- Visible drive gear on each side of a walking toy. A child pushes it on and must be able to pull it off by hand.
- Datum: the body's side face, heights outwards.
- It sits on a sleeve with a hexagon of 4.4 mm across flats, from 0.3 to 7 mm. The sleeve's first 1.2 mm is a groove of 3.85 mm across flats, with a sloping end.
- It drives a 12-tooth idler, module 1.1, 20 degrees, at 19.9 mm centres, teeth at 1.25 to 4.95 mm. Ratio: 1 to 2.
- A disc of 7.75 mm radius turns at 23.9 mm centres, at 5.7 to 7.6 mm. A crank passes over at 9.7 mm.
- Fingers must not reach the mesh from outside.
- 14.5 mN·m at stall, all of it on one side at worst.
- Two per toy, 100,000 a year.

The ratio gives 24 teeth. At 14.5 / 13.2 = 1.1 N of tooth force, strength is no issue, so guarding and the push fit shape the gear. It is moulded in acetal, which runs dry and makes springy catches.

A flange 1.3 mm thick and 14.35 mm in radius covers the teeth from outside. It clears the neighbouring disc by 1.8 mm. The teeth are 3.7 mm wide and share 2.95 mm with the idler. Their inner ends are chamfered, so they find the idler's gaps when the gear is pushed on.

The hub has a hexagonal bore of 4.4 mm and reaches 1.7 mm further in than the teeth. Two slits across it free two fingers, about 1.7 mm wide, whose tips click into the sleeve's groove. Sloping backs let them out again at a firm pull.

Behind the flange a rim of 1.5 mm carries the teeth. Five spokes of 2.2 mm join it to the hub.

The part in CadQuery (millimetres):

```python
"""Large gear. z = 0 is the inner end of its teeth, 2 mm outside the body's side face; z runs outwards."""

from math import acos, cos, degrees, pi, radians, sin, tan
import cadquery as cq


def way(angle, length=1.0):
    """A step of that length at that angle in a sketch."""
    return cos(radians(angle)) * length, sin(radians(angle)) * length


DRAFT = 1
SLIGHT = 0.6  # draft of the slits beside the fingers
SEAT = 0.075  # a third of it is the play between a finger's tip and the sleeve's groove
LEAD = 0.3  # lead-in chamfers
BODY_X = 16
MODULE = 1.1
TOOTH_PLAY = 0.12
TOOTH_EASE = 0.6
LARGE_Z = 24
GEAR_X, TEETH_W, FLANGE_T = 18, 3.7, 1.3
THRUST_X = BODY_X + 0.3
LARGE_R = MODULE * (LARGE_Z + 2) / 2 + 0.05
SPOKES, SPOKE_W, WINDOW_R, NAVE_R = 5, 2.2, 9, 4.9
RIM_R, HUB_R = 10.3, 3.5
HEX_AF = 4.4
FINGER_W, FINGER_SLIT, GROOVE_AF, GROOVE_L = 1.8, 1, 3.85, 1.1


def level(z):
    return cq.Workplane("XY", origin=(0, 0, z))


def gear_profile(module, teeth, play):
    """Involute teeth of 20 degrees, the first along +x, each thinned by play."""
    pressure, pitch = radians(20), module * teeth / 2
    base, tip, root = pitch * cos(pressure), pitch + module, pitch - module * 1.25
    involute = lambda a: tan(a) - a
    half = lambda r: degrees((pi / 2 - play / module) / teeth + involute(pressure) - involute(acos(min(base / r, 1))))
    middle_r, step = (base + tip) / 2, 360 / teeth
    profile = cq.Workplane("XY").moveTo(*way(half(base) - step, root))
    for middle in (k * step for k in range(teeth)):
        profile = (
            profile.lineTo(*way(middle - half(base), root))
            .lineTo(*way(middle - half(base), base))
            .threePointArc(way(middle - half(middle_r), middle_r), way(middle - half(tip), tip))
            .lineTo(*way(middle + half(tip), tip))
            .threePointArc(way(middle + half(middle_r), middle_r), way(middle + half(base), base))
            .lineTo(*way(middle + half(base), root))
        )
    return profile.close()


def outer_teeth(teeth):
    """Teeth of an outer gear from z = 0 upwards, their tips chamfered at z = 0."""
    tip = MODULE * (teeth + 2) / 2
    ease = cq.Solid.makeCone(tip - TOOTH_EASE, tip - TOOTH_EASE + TEETH_W * tan(radians(40)), TEETH_W)
    return gear_profile(MODULE, teeth, TOOTH_PLAY).extrude(TEETH_W).intersect(cq.Workplane(obj=ease))


def hex_bore(across_flats, mouth, floor):
    """A hexagonal hole along +z with a lead-in at its mouth."""
    corners = across_flats / cos(pi / 6)
    lead_in = (
        level(mouth)
        .polygon(6, (across_flats + 2 * LEAD) / cos(pi / 6))
        .workplane(offset=LEAD)
        .polygon(6, corners)
        .loft(ruled=True)
    )
    return level(mouth).polygon(6, corners).extrude(floor - mouth).union(lead_in)


face, hub = TEETH_W + FLANGE_T, THRUST_X - GEAR_X
gear = level(TEETH_W).circle(LARGE_R).extrude(FLANGE_T).faces(">Z").edges().fillet(0.5)
gear = gear.union(outer_teeth(LARGE_Z))
gear = gear.cut(level(0).circle(RIM_R + TEETH_W * tan(radians(DRAFT))).extrude(TEETH_W, taper=DRAFT))
gear = gear.union(level(hub).circle(HUB_R).extrude(TEETH_W - hub, taper=-DRAFT))

spokes = (
    level(TEETH_W)
    .polarArray(WINDOW_R, 0, 360, SPOKES)
    .rect(2 * (WINDOW_R - NAVE_R) + 1, SPOKE_W)
    .extrude(FLANGE_T)
)
windows = (
    level(TEETH_W)
    .circle(WINDOW_R)
    .circle(NAVE_R)
    .extrude(FLANGE_T)
    .cut(spokes)
    .edges("|Z")
    .fillet(0.4)
)
gear = gear.cut(windows).cut(hex_bore(HEX_AF, hub, face))

# Two fingers of the hub click into the sleeve's groove; their ramps let go at a firm pull
flat, tip = HEX_AF / 2, GROOVE_AF / 2 + SEAT / 3
fingers = (
    cq.Workplane("YZ", origin=(0, 0, hub))
    .polyline([
        (flat + LEAD, 0),
        (flat + LEAD, GROOVE_L + flat - tip),
        (flat, GROOVE_L + flat - tip),
        (tip, GROOVE_L),
        (tip, 2 * LEAD),
        (flat, 0),
    ])
    .close()
    .extrude(FINGER_W / 2 + FINGER_SLIT / 2, both=True)
)
gear = gear.union(fingers).union(fingers.mirror("XZ"))
slit_w, slit_l = FINGER_SLIT + 0.12, 2 * HUB_R + 1
less = 2 * (TEETH_W - hub) * tan(radians(SLIGHT))
for side in (1, -1):
    slit = (
        cq.Workplane("XY", origin=(side * (FINGER_W + FINGER_SLIT) / 2, 0, hub))
        .rect(slit_w, slit_l)
        .workplane(offset=TEETH_W - hub)
        .rect(slit_w - less, slit_l - less)
        .loft(ruled=True)
    )
    gear = gear.cut(slit)

result = gear
```
